Background: a rotary actuator turns the drill mast of a bolting rig. The mast is a welded trough and needs a stout seat where it bolts to the actuator.

Requirements:
- Actuator flange: 184 mm in diameter, eight M16 threads on a 140 mm circle, 25 mm deep. A 70 mm spigot stands 8 mm proud at the centre.
- Mast: its floor is 12 mm plate, 270 mm wide, with a 180 mm opening over the flange. Its side walls stand 220 mm apart, centre to centre. Two cylinders, 60 and 75 mm in diameter, lie along it side by side, their centres 84 mm apart and 88 mm above the flange, with the feed beam over them.
- Screws go in from inside the mast, and M16 × 45 is the stock length.
- Drilling pushes with 17 kN along the mast, 425 mm above the flange. The actuator turns with 3.75 kN m.
- The mast must unbolt as a unit.
- Yearly need: 80.

The drill's push acts well above the flange, so it tries to tear the mast off: 17 × 0.425 = 7.2 kN m. On the 140 mm bolt circle that pulls the most loaded screw with about 4 × 7.2 / (8 × 0.14) = 26 kN. The 12 mm floor alone would be a poor seat for that.

I weld a 25 mm S355 plate under it, laser-cut to 415 × 320 mm. It reaches out past both side walls, which are the stiff part of the mast, and stands 25 mm beyond the floor on each side for a fillet weld.

With this thickness an M16 × 45 screw enters the flange by 20 mm of its 25. The eight holes are 17.5 mm. The heads sit on the plate, inside the floor's opening. The larger cylinder passes about 10 mm above them, too close for a key, so the feed beam and both cylinders must come out first. The welded mast then unbolts as a unit; it can't come off with them in place. A 70.5 mm hole centres the mast on the spigot. The corners have 20 mm radii, and the edges are broken.

The part in FreeCAD (millimetres):

```python
"""Mast cradle."""

import math
import FreeCAD as App
import Part
from FreeCAD import Vector


def polar(r, angle, centre=(0, 0)):
    return centre[0] + r * math.cos(math.radians(angle)), centre[1] + r * math.sin(math.radians(angle))


CLEAR = {3: 3.2, 4: 4.5, 5: 5.5, 6: 6.6, 8: 9, 10: 11, 12: 13.5, 16: 17.5, 20: 22}  # ISO 273
EDGE_BREAK, HAND_OPENING = 0.4, 80  # chamfer on the cut edges that a hand meets, and the smallest round hole that gets it
TURN_PCD = 140
CRADLE_T = 25
MAST_CRADLE_CORNERS = (-215, -160, 200, 160, 20)


def bolt_circle(pcd, count, centre=(0, 0)):
    return [polar(pcd / 2, 360 * (k + 0.5) / count, centre) for k in range(count)]


def panel(x0, y0, x1, y1, r):
    """A rounded plate between two corners, with its mid-plane at z = 0."""
    plate = Part.makeBox(x1 - x0, y1 - y0, CRADLE_T, Vector(x0, y0, -CRADLE_T / 2))
    corners = [e for e in plate.Edges if abs(e.Vertexes[0].Z - e.Vertexes[-1].Z) > CRADLE_T / 2]
    return plate.makeFillet(r, corners)


def holes(part, d, *centres):
    return part.cut([Part.makeCylinder(d / 2, 2 * CRADLE_T, Vector(x, y, -CRADLE_T)) for x, y in centres])


def openings(face, least):
    """A plate's windows, slots and hand holes, without its bolt and pin holes."""
    inner = [wire for wire in face.Wires if not wire.isSame(face.OuterWire)]
    return [wire for wire in inner if len(wire.Edges) > 1 or 2 * wire.Edges[0].Curve.Radius >= least]


def break_edges(part, least=HAND_OPENING):
    """Chamfers the outline and the openings on both faces of a plate."""
    faces = [f for f in part.Faces if isinstance(f.Surface, Part.Plane) and abs(f.Surface.Axis.z) > 0.999]
    edges = [edge for face in faces for wire in (face.OuterWire, *openings(face, least)) for edge in wire.Edges]
    return part.makeChamfer(EDGE_BREAK, edges)


# Bolts to the turn actuator's flange
part = panel(*MAST_CRADLE_CORNERS)
part = holes(part, CLEAR[16], *bolt_circle(TURN_PCD, 8))
part = holes(part, 70.5, (0, 0))
part = break_edges(part)

result = part
Part.show(result)
```
